Two bought reducers, their output faces in one plane and their axes 675 mm apart, are joined by this link of a robot arm. Angles run from ahead towards the elbow. The shoulder's output has a Ø56 pilot, a Ø8 dowel at radius 60, 67.5°, and six M14 threads at radius 80, three M12 at 76 and six M12 at 52, set ±30°, 0° and ±20° from −112.5°, 7.5° and 127.5°; the elbow's has the same pilot, a dowel at radius 46, 87.5°, and six M12 at 65, three M10 at 59 and six M10 at 43, likewise from 27.5°, 147.5° and 267.5°. Dowels scatter by ±0.08 mm. The drives peak at 2,700 and 1,000 N m, and it carries stops striking with 30 kN at 141 mm from the shoulder axis and 19 kN at 117 and 143 mm from the elbow's. Their noses meet the neighbours' lugs at 128.5° and 188.5° about the shoulder axis, facing apart, and at 264.5° and 267.5° about the elbow's, facing each other. Two 34 mm cable conduits enter it. Make 300 a year, as light as practical.

Weight here loads the shoulder drive, so the link is A356, sand cast on one core as a hollow box with 10 mm of wall on its outer face, and treated to T6. The floor toward the reducers is 16 mm thick, and open pockets in the outer face let a driver reach the screws.

Friction carries the torque. With 58 kN in each M14 and 42 kN in each M12, and a friction of 0.13, the shoulder joint holds 0.13 × (6 × 58 × 80 + 3 × 42 × 76 + 6 × 42 × 52) = 6,600 N m, 2.4 times the peak. Hardened washers spread the heads' load on the aluminium.

The pilot alone centres each joint. A round dowel hole could jam with ±0.08 mm of scatter, so its mouth is a slot 10 mm long and 8.04 mm wide that points at the pilot. Cast strikers carry the stops, and a thick ear backs the shoulder's.

CAD program (FreeCAD, mm):

```python
"""Upper arm. The origin lies on the shoulder axis, J2, 106 from the plane of the output faces; x points ahead, y toward the reducers, z to the elbow axis, J3."""

import math
import FreeCAD as App
import Part
from FreeCAD import Vector

ARM_L = 675  # J2 to J3
LEAN = 22.5
J2_RANGE, J3_RANGE = (-90 + LEAN, 155 + LEAN), (-165 - LEAN, 70 - LEAN)  # at -101 the arm would meet the turret's nose; its stop has folded before that
DRAFT = 1.2  # of the sand castings
J2_LUG = (129, 148, -80, -28)
ARM_FACE, ARM_IN, ARM_FLOOR = -106, -110, -126  # seats, inner face, pocket floors
ARM_OUT = (-192, -213)  # outer face, at the shoulder and at the elbow
ARM_R = (111, 92)  # at the shoulder and at the elbow
ARM_PAD_R = (100, 84)
ARM_POCKET_R = (97, 79)
ARM_EDGE, ARM_WALL = 30, 10
ARM_RIB_Z, ARM_RIB = ARM_L - 87, (10, 14)  # across the floor, under the elbow's pocket: thickness, height
ARM_ENDS = [[(100, -196), (0, -180), (-115, -147)], [(ARM_L - 100, -211), (ARM_L, -196), (ARM_L + 98, -168)]]  # arcs that slope its ends
J3_LUGS = [(104, 125, -24, -6), (133, 153, 84, 101)]
CLEAR = {3: 3.4, 4: 4.5, 5: 5.5, 6: 6.6, 8: 9, 10: 11, 12: 13.5, 14: 15.5}  # ISO 273, medium
WASHER = {6: (6.4, 12, 1.6), 8: (8.4, 16, 1.6), 10: (10.5, 20, 2), 12: (13, 24, 2.5), 14: (15, 28, 2.5)}  # ISO 7089, 300 HV: bore, outside, thickness
POINT = 0.5 / math.tan(math.radians(59))  # length of a drill's point, per diameter
LEAD = 0.6  # lead-in chamfer
SPOT = 1.5  # depth of a spot face in a casting
PLAY = 0.02


def polar(radius, angle, centre=(0, 0)):
    return centre[0] + radius * math.cos(math.radians(angle)), centre[1] + radius * math.sin(math.radians(angle))


def ring(radius, count, first=0, centre=(0, 0)):
    return [polar(radius, first + 360 * k / count, centre) for k in range(count)]


def flip(spots):
    """The same spots on a face that looks the other way."""
    return [(u, -v) for u, v in spots]


def across(y, x=0, z=0):
    """A plane square to J2, with the normal toward +y."""
    return App.Placement(Vector(x, y, z), App.Rotation(Vector(1, 0, 0), -90))


def side(y, x=0, z=0):
    """A plane square to J2, with the normal toward -y: its axes are x and z."""
    return App.Placement(Vector(x, y, z), App.Rotation(Vector(1, 0, 0), 90))


def revolved(profile, face):
    """A body of revolution about the plane's normal, from (radius, height) corners."""
    points = [Vector(r, 0, h) for r, h in profile]
    body = Part.Face(Part.makePolygon(points + points[:1])).revolve(Vector(0, 0, 0), Vector(0, 0, 1), 360)
    return body.transformed(face.toMatrix())


def outline(arcs):
    """A closed wire of arcs through three points, joined by lines."""
    edges = []
    for k, arc in enumerate(arcs):
        edges.append(Part.Arc(*arc).toShape())
        start = arcs[(k + 1) % len(arcs)][0]
        if arc[2].distanceToPoint(start) > 1e-6:
            edges.append(Part.makeLine(arc[2], start))
    return Part.Wire(edges)


def holes(face, spots, d, deep, sink=None):
    """Through holes in a face whose normal points out of the metal; a counterbore or spot face stands on the face: diameter, height."""
    profile = [(0, sink[1]), (sink[0] / 2, sink[1]), (sink[0] / 2, 0), (d / 2, 0)] if sink else [(0, 1), (d / 2, 1)]
    profile += [(d / 2, -deep - 0.5), (0, -deep - 0.5)]
    return [revolved(profile, face * App.Placement(Vector(u, v, 0), App.Rotation())) for u, v in spots]


GROMMET_D = 46


def grommet_seat(face, wall):
    """A stepped bore with a recess in the cast face and a lead-in."""
    recess, bore = GROMMET_D / 2 + 6, GROMMET_D / 2
    return revolved([(0, 2), (recess, 2), (recess, -SPOT), (bore + LEAD, -SPOT), (bore, -SPOT - LEAD), (bore, -wall - 1), (0, -wall - 1)], face)


def clusters(first, outer, middle, inner):
    """Three clusters of five screws: the large ones, then the small ones."""
    turns = [first + 120 * k for k in range(3)]
    return [polar(outer, t + a) for t in turns for a in (-30, 30)], [polar(r, t + a) for t in turns for r, a in ((middle, 0), (inner, -20), (inner, 20))]


def arm_out(z):
    """The outer face's y at this height."""
    return ARM_OUT[0] + (ARM_OUT[1] - ARM_OUT[0]) * z / ARM_L


ARM_GRIP = 12
J2_CLUSTERS, J3_CLUSTERS = clusters(-112.5, 80, 76, 52), clusters(147.5, 65, 59, 43)
ARM_SCREWS = []
for z, spots, size in ((0, J2_CLUSTERS[0], 14), (0, J2_CLUSTERS[1], 12), (ARM_L, J3_CLUSTERS[0], 12), (ARM_L, J3_CLUSTERS[1], 10)):
    ARM_SCREWS += holes(side(ARM_FACE - ARM_GRIP, 0, z), spots, CLEAR[size], ARM_GRIP, sink=(WASHER[size][1] + 1, 9))
ARM_PILOT, ARM_DOWELS = 56, [polar(60, 67.5), polar(46, 87.5)]
ARM_SEATS = [revolved([(0, 1), (ARM_PILOT / 2 + LEAD, 1), (ARM_PILOT / 2 + LEAD, 0), (ARM_PILOT / 2, -LEAD), (ARM_PILOT / 2, -5), (0, -5)], across(ARM_FACE, 0, z)) for z in (0, ARM_L)]
ARM_DOWEL_D = 8
ARM_DOWEL_HOLES = holes(across(ARM_FACE), flip([ARM_DOWELS[0], (ARM_DOWELS[1][0], ARM_DOWELS[1][1] + ARM_L)]), ARM_DOWEL_D, ARM_FACE - ARM_FLOOR)
ARM_SLOT_L, ARM_SLOT_W, ARM_SLOT_DEEP = 10, ARM_DOWEL_D + 2 * PLAY, 12
ARM_OUTLETS = holes(side(ARM_FLOOR), ring(18, 2) + ring(18, 2, 30, (0, ARM_L)), 8, ARM_FACE - ARM_FLOOR - 5)  # DIN 906 M8 x 1
ARM_USER_TAPS = []  # user's hose clamps
for z in (262, 355, 448):
    ARM_USER_TAPS += holes(side(arm_out(z)), [(-32, z), (32, z)], 5, ARM_WALL + 0.5)
ARM_WAY_X = 50  # toward the front edge: with the arm leant right back, the ways stay above the waist motor, so the roll motor can't trap a conduit against it
ARM_WAYS = [(ARM_WAY_X, 200), (ARM_WAY_X, 285)]  # where the harness enters and leaves: outside the sweep of the turret, and 393 from J3, round which the roll motor sweeps 351
ARM_WAY_SEATS = [grommet_seat(across(ARM_IN, *spot), ARM_IN - ARM_FLOOR) for spot in ARM_WAYS]
OVERRUN, LUG_DRAFT, LUG_EDGE = 1.5, 2, 1.5
STOP_NOSE, STOP_H = 5, 10  # the last is the height of its root over the arm's face
STOP_COLLAR = 3
STOP_SPIGOT = 4
STRIKER_H, STRIKER_EAR_H = 22, 24  # the last is where the zero pin passes
EAR_ENDS, EAR_SECTION = (133, 171), [(163, 6), (110, 44)]  # directions of the ear under the shoulder's striker; radius and thickness; its corner stands out beside the arm
J2_STRIKER_R, J3_STRIKER_R = 141, (117, 143)  # of the noses
SHOULDER_REACH, ELBOW_REACH = [STOP_COLLAR + STOP_SPIGOT + free + STOP_NOSE for free in (38, 18)]  # free is the length that folds


def striker_end(lug_end, turn, hand):
    """Direction, on the arm, in which a stop meets its lug, when the arm has turned so far from upright; hand 1 looks anticlockwise."""
    return (lug_end + turn - hand * OVERRUN) % 360


def stop_tap(reach, z, radius, angle, hand):
    """Square to the drafted end of a striker, which stands a stop's reach back."""
    lean = math.tan(math.radians(LUG_DRAFT))
    (x, up), (u, v), back = polar(radius, angle, (0, z)), polar(hand, angle + 90), reach + STOP_H * lean
    face = App.Placement(Vector(x - u * back, ARM_IN + STOP_H, up - v * back), App.Rotation(Vector(0, 0, 1), Vector(u, lean, v)))
    d, drill, deep, down = 6, 5, 12, 15  # M6
    return revolved([(0, 1), (d / 2, 1), (d / 2, -deep), (drill / 2, -deep), (drill / 2, -down), (0, -down - POINT * drill)], face)


J2_ENDS = [striker_end(J2_LUG[3], J2_RANGE[1] - LEAN, -1), striker_end(J2_LUG[2], J2_RANGE[0] - LEAN, 1)]
J3_ENDS = [striker_end(J3_LUGS[0][2], -J3_RANGE[1] - LEAN, 1), striker_end(J3_LUGS[1][3], -J3_RANGE[0] - LEAN, -1)]
J2_STRIKER, J3_STRIKERS = (135, 161, *J2_ENDS), [(109.5, 130, 186, J3_ENDS[0]), (134, 157, J3_ENDS[1], 306)]
ARM_STOP_TAPS = [stop_tap(SHOULDER_REACH, 0, J2_STRIKER_R, J2_ENDS[0], -1), stop_tap(SHOULDER_REACH, 0, J2_STRIKER_R, J2_ENDS[1], 1),
                 stop_tap(ELBOW_REACH, ARM_L, J3_STRIKER_R[0], J3_ENDS[0], 1), stop_tap(ELBOW_REACH, ARM_L, J3_STRIKER_R[1], J3_ENDS[1], -1)]
J2_ZERO = polar(142, sum(J2_ENDS) / 2)
J3_ZERO = polar(116, 208)
ARM_ZEROS = []
for z, spot, deep in ((0, J2_ZERO, STRIKER_EAR_H), (ARM_L, J3_ZERO, 0)):
    ARM_ZEROS += holes(across(ARM_IN + STRIKER_H, 0, z), flip([spot]), 5, STRIKER_H + deep)
ARM_EARTH_TAP = holes(side(ARM_FLOOR + SPOT), [polar(62, -32.5, (0, ARM_L))], 5, ARM_FACE - ARM_FLOOR - SPOT, sink=(12, 3))


def lug_outline(inner, outer, first, last, back, edge, height):
    """An arc with rounded corners, whose ends stand back from their directions."""
    rounds = []
    for radius, reach, angle, hand in ((outer, outer - edge, first, 1), (outer, outer - edge, last, -1), (inner, inner + edge, last, -1), (inner, inner + edge, first, 1)):
        v = back + edge
        u = math.sqrt(reach ** 2 - v ** 2)
        centre, on_end = Vector(u, v, 0), Vector(u, back, 0)
        on_arc = centre * (radius / reach)
        middle = centre + ((on_end + on_arc) * 0.5 - centre).normalize() * edge
        turn = App.Rotation(Vector(0, 0, 1), angle)
        rounds.append([turn.multVec(Vector(p.x, hand * p.y, 0)) + Vector(0, 0, height) for p in (on_end, middle, on_arc)])
    a, b, c, d = rounds
    far, near = [Vector(*polar(r, (first + last) / 2), height) for r in (outer, inner)]
    return outline([a, (a[2], far, b[2]), b[::-1], c, (c[2], near, d[2]), d[::-1]])


def stop_lug(face, high, inner, outer, first, last, back=0, edge=LUG_EDGE):
    """A cast arc round a reducer; it has two radii and the directions of its ends, from which it may stand back."""
    t = high * math.tan(math.radians(LUG_DRAFT))
    root = lug_outline(inner, outer, first, last, back, edge, 0)
    top = lug_outline(inner + t, outer - t, first, last, back + t, edge - t, high)
    return Part.makeLoft([root, top], True, True).transformed(face.toMatrix())


def striker_ear():
    """It carries the shoulder's striker, and thickens toward the arm."""
    (rim, _), (_, root) = EAR_SECTION
    low = stop_lug(side(ARM_IN), 20, 95, J2_STRIKER[1], *EAR_ENDS)
    high = stop_lug(side(ARM_IN), root, 90, 150, *EAR_ENDS, edge=2 * LUG_EDGE)  # its corners lie inside the arm or above the slope
    section = revolved([(0, -1), (rim, -1), *EAR_SECTION, (0, root + 1)], side(ARM_IN))
    return low.fuse(high).removeSplitter().common(section)


def arm_outline(y, inset):
    r2, r3 = ARM_R[0] - inset, ARM_R[1] - inset
    lean = math.degrees(math.asin((r2 - r3) / ARM_L))
    spots = [polar(r3, lean, (0, ARM_L)), (0, ARM_L + r3), polar(r3, 180 - lean, (0, ARM_L)), polar(r2, 180 - lean), (0, -r2), polar(r2, lean)]
    points = [Vector(x, y, z) for x, z in spots]
    return outline([points[:3], points[3:]])


def arm_body():
    high = 120
    body = Part.makeLoft([arm_outline(ARM_IN, 0), arm_outline(ARM_IN - high, high * math.tan(math.radians(DRAFT)))], True, True)
    spots = [(arm_out(-200), -200), (arm_out(900), 900), (-300, 900), (-300, -200), (arm_out(-200), -200)]
    outside = Part.Face(Part.makePolygon([Vector(-130, y, z) for y, z in spots])).extrude(Vector(260, 0, 0))
    body = body.cut(outside)
    outer_face = min(body.Faces, key=lambda f: f.CenterOfMass.y)
    body = body.makeFillet(ARM_EDGE, outer_face.Edges)
    for arc in ARM_ENDS:  # both ends slope away
        a, b, c = [Vector(-130, y, z) for z, y in arc]
        rest = Part.makePolygon([c, Vector(-130, ARM_OUT[1] - 10, c.z), Vector(-130, ARM_OUT[1] - 10, a.z), a])
        slope = Part.Wire([Part.Arc(a, b, c).toShape()] + rest.Edges)
        body = body.cut(Part.Face(slope).extrude(Vector(260, 0, 0)))
    added = []
    for z, r in zip((0, ARM_L), ARM_PAD_R):  # seats of the reducers
        added.append(revolved([(0, -1), (r + 1, -1), (r, ARM_FACE - ARM_IN), (0, ARM_FACE - ARM_IN)], across(ARM_IN, 0, z)))
    body = body.fuse(added).removeSplitter()
    body = body.fuse(striker_ear()).removeSplitter()
    for z, arcs, reach in ((0, [J2_STRIKER], SHOULDER_REACH), (ARM_L, J3_STRIKERS, ELBOW_REACH)):
        for inner, outer, first, last in arcs:
            body = body.fuse(stop_lug(across(ARM_IN, 0, z), STRIKER_H, inner, outer, -last, -first, back=reach))
    return body.removeSplitter()


def room_section(z, r, out):
    """A rectangle with large rounds at the outer wall and small ones at the floor."""
    arcs = []
    for sx, y, sy, f in ((-1, out + ARM_WALL, 1, ARM_EDGE - ARM_WALL), (1, out + ARM_WALL, 1, ARM_EDGE - ARM_WALL), (1, ARM_FLOOR, -1, 4), (-1, ARM_FLOOR, -1, 4)):
        centre = Vector(sx * (r - 1 - f), y + sy * f, z)
        arc = [centre + Vector(sx * f, 0, 0), centre + Vector(sx * f, -sy * f, 0) * math.sqrt(0.5), centre + Vector(0, -sy * f, 0)]
        arcs.append(arc[::-1] if sx * sy > 0 else arc)
    return outline(arcs)


def arm_room(pockets):
    """The hollow between the two pockets."""
    room = Part.makeLoft([room_section(z, r, out) for z, r, out in zip((0, ARM_L), ARM_POCKET_R, ARM_OUT)], True, True)
    room = room.cut(pockets)
    thick, high = ARM_RIB
    t = high * math.tan(math.radians(5))
    x, low, top = ARM_R[0], ARM_RIB_Z - thick / 2, ARM_RIB_Z + thick / 2
    rib = Part.makeWedge(-x + t, ARM_FLOOR - high, low + t, low, -x, x - t, ARM_FLOOR, top - t, top, x)
    return room.cut(rib)


def dowel_slot(x, z, angle):
    r, half = ARM_SLOT_W / 2, (ARM_SLOT_L - ARM_SLOT_W) / 2
    plan = outline([(Vector(half, -r, 0), Vector(half + r, 0, 0), Vector(half, r, 0)), (Vector(-half, r, 0), Vector(-half - r, 0, 0), Vector(-half, -r, 0))])
    place = across(ARM_FACE, x, z) * App.Placement(Vector(0, 0, 0), App.Rotation(Vector(0, 0, 1), -angle))
    return Part.Face(plan).extrude(Vector(0, 0, -ARM_SLOT_DEEP)).transformed(place.toMatrix())


# the open pockets over the screws
pockets = [revolved([(0, 0), (r, 0), (r + 3, 110), (0, 110)], side(ARM_FLOOR, 0, z)) for z, r in zip((0, ARM_L), ARM_POCKET_R)]
arm = arm_body().cut(pockets)
arm = arm.cut(ARM_SEATS)
arm = arm.cut(ARM_SCREWS)
arm = arm.cut(ARM_DOWEL_HOLES + ARM_OUTLETS + ARM_EARTH_TAP)
arm = arm.cut(arm_room(pockets))
arm = arm.cut(ARM_WAY_SEATS)
arm = arm.cut(ARM_USER_TAPS + ARM_STOP_TAPS + ARM_ZEROS)
slots = [dowel_slot(x, z + up, math.degrees(math.atan2(up, x))) for z, (x, up) in zip((0, ARM_L), ARM_DOWELS)]
arm = arm.cut(slots).removeSplitter()
centres = [Vector(x, ARM_FACE, z + up) for z, (x, up) in zip((0, ARM_L), ARM_DOWELS)]
arm = arm.makeChamfer(LEAD, [e for e in arm.Edges if any(e.CenterOfMass.distanceToPoint(c) < ARM_SLOT_L / 2 for c in centres)])

result = arm
Part.show(result)
```
